A drone boom has a removable nose cap, and something must join it to the skin behind. Measured aft from the nose tip, cap and skin meet at y = 186, where the outside is an oval of 121.5 × 149 mm that narrows forward. Both are 1 mm thick. Four M3 screws hold the cap at y = 177, one on each side, one at the crown and one at the keel.

The skin is made of two halves that meet at crown and keel, and this joint needs backing from the cap as far as the first frame, whose front face is at y = 248.

At 35 m/s the air pushes on the cap with about 11 N; a knock in handling is worse. The cap comes off for service, so its threads must last. Rain and sun, −20 to 65 °C. There are two in each aircraft, 120 a year.

The part is a thin band that follows a tapering oval, with screw bosses inside, so I sinter it in PA12 and leave it unpainted.

It runs from y = 168 to 198: 18 mm under the cap and 12 mm glued inside the skin. An air load of 11 N asks for very little, so the wall is 1 mm. The band lies 1.2 mm below the outside. That leaves 0.2 mm for glue under the skin, and lets the cap slide on easily.

Each screw gets a boss of 8 mm with a hole for a brass insert, since threads cut in nylon would wear. The bosses stand 0.1 mm proud of the band, so the cap bears there, right under its screws.

The skin's joint needs backing only along two lines. Behind y = 198 I cut the band away except for two tongues, 15 mm wide, at crown and keel. They stop 0.1 mm before the frame.

CAD program (FreeCAD, mm):

```python
"""Nose ring. Bonded into the mouth of the shell; the cap slides over its front half and bears on the four bosses."""

import math
import FreeCAD as App
import Part
from FreeCAD import Vector

HALF_WIDTH, HALF_HEIGHT, FULLNESS = 63, 76, 2.5  # the section is a full oval
NOSE_LENGTH, NOSE_PLAN, NOSE_SIDE = 300, 2.75, 3.4  # powers of the nose's outline in plan and from the side
TAPER_START, TAPER_END, TAPER_EASE = 1540, 2172, 150
TAIL_HALF_WIDTH, TAIL_KEEL = 12, 26
SKIN = 1.0
GLUE = 0.1
LINING = SKIN + GLUE  # from the outside to the faces of the bosses
BOND = 0.2  # the glue line round a rigid piece, which takes up the scatter of forming and sintering
FRAMING = SKIN + BOND
SEAM_LAP = 15
CAP_SEAM, CAP_LAP, RING_BOND = 186, 18, 12
FRONT_MOTOR = 303
THIN_PLY = 3
MOTOR_BAY = 104
NOSE_FRAME = FRONT_MOTOR - MOTOR_BAY / 2 - THIN_PLY
INSERT_D = 4
BOSS_D = 8
BOSS_DEPTH = 6


def boom_size(y):
    """Half width, crown and keel of the boom's outside at station y."""
    if y < NOSE_LENGTH:
        rest = 1 - y / NOSE_LENGTH
        height = HALF_HEIGHT * math.sqrt(1 - rest ** NOSE_SIDE)
        return HALF_WIDTH * math.sqrt(1 - rest ** NOSE_PLAN), height, height
    run = lambda at: math.hypot(max(at - TAPER_START, 0), TAPER_EASE) - TAPER_EASE
    share = run(y) / run(TAPER_END)
    return HALF_WIDTH - (HALF_WIDTH - TAIL_HALF_WIDTH) * share, HALF_HEIGHT, HALF_HEIGHT - (HALF_HEIGHT - TAIL_KEEL) * share


def oval(y, half, crown, keel, count=32):
    points = []
    for k in range(count):
        turn = math.radians(225 + 360 * k / count)
        c, s = math.cos(turn), math.sin(turn)
        reach = (abs(c) ** FULLNESS + abs(s) ** FULLNESS) ** (-1 / FULLNESS)
        points.append(Vector(half * c * reach, y, (crown if s > 0 else keel) * s * reach))
    curve = Part.BSplineCurve()
    curve.interpolate(Points=points, PeriodicFlag=True, Parameters=[float(k) for k in range(count + 1)])
    return Part.Wire([curve.toShape()])


def boom_section(y, inset=0.0):
    return oval(y, *(size - inset for size in boom_size(y)))


def boom_body(start, end, inset=0.0, step=45):
    count = max(round((end - start) / step), 2)
    stations = [start + (end - start) * k / count for k in range(count + 1)]
    return Part.makeLoft([boom_section(y, inset) for y in stations], True, False, False, 8)


def block(x=(-200, 200), y=(-100, 2400), z=(-200, 600)):
    """A box between limits, to trim with."""
    return Part.makeBox(x[1] - x[0], y[1] - y[0], z[1] - z[0], Vector(x[0], y[0], z[0]))


def seat(point, normal):
    return Vector(*point), Vector(*normal).normalize()


def nose_seats():
    y = CAP_SEAM - CAP_LAP / 2
    (half, high, _), (half_on, high_on, _) = boom_size(y), boom_size(y + 1)
    return [*(seat((s * half, y, 0), (s, half - half_on, 0)) for s in (1, -1)), *(seat((0, y, s * high), (0, high - high_on, s)) for s in (1, -1))]


def under(seats, depth):
    return [(point - normal * depth, normal) for point, normal in seats]


start, end = CAP_SEAM - CAP_LAP, NOSE_FRAME - GLUE
part = boom_body(start, end, FRAMING, 20)
part = part.cut(boom_body(start - 1, end + 1, FRAMING + SKIN, 20))
for x in ((-200, -SEAM_LAP / 2), (SEAM_LAP / 2, 200)):
    part = part.cut(block(x=x, y=(CAP_SEAM + RING_BOND, NOSE_LENGTH)))

seats = under(nose_seats(), LINING)
bosses = [Part.makeCylinder(BOSS_D / 2, BOSS_DEPTH, point, -normal) for point, normal in seats]
part = part.multiFuse(bosses).removeSplitter()
for point, normal in seats:
    part = part.cut(Part.makeCylinder(INSERT_D / 2, 3 * BOSS_DEPTH, point + normal * (1.5 * BOSS_DEPTH), -normal))

result = part
Part.show(result)
```
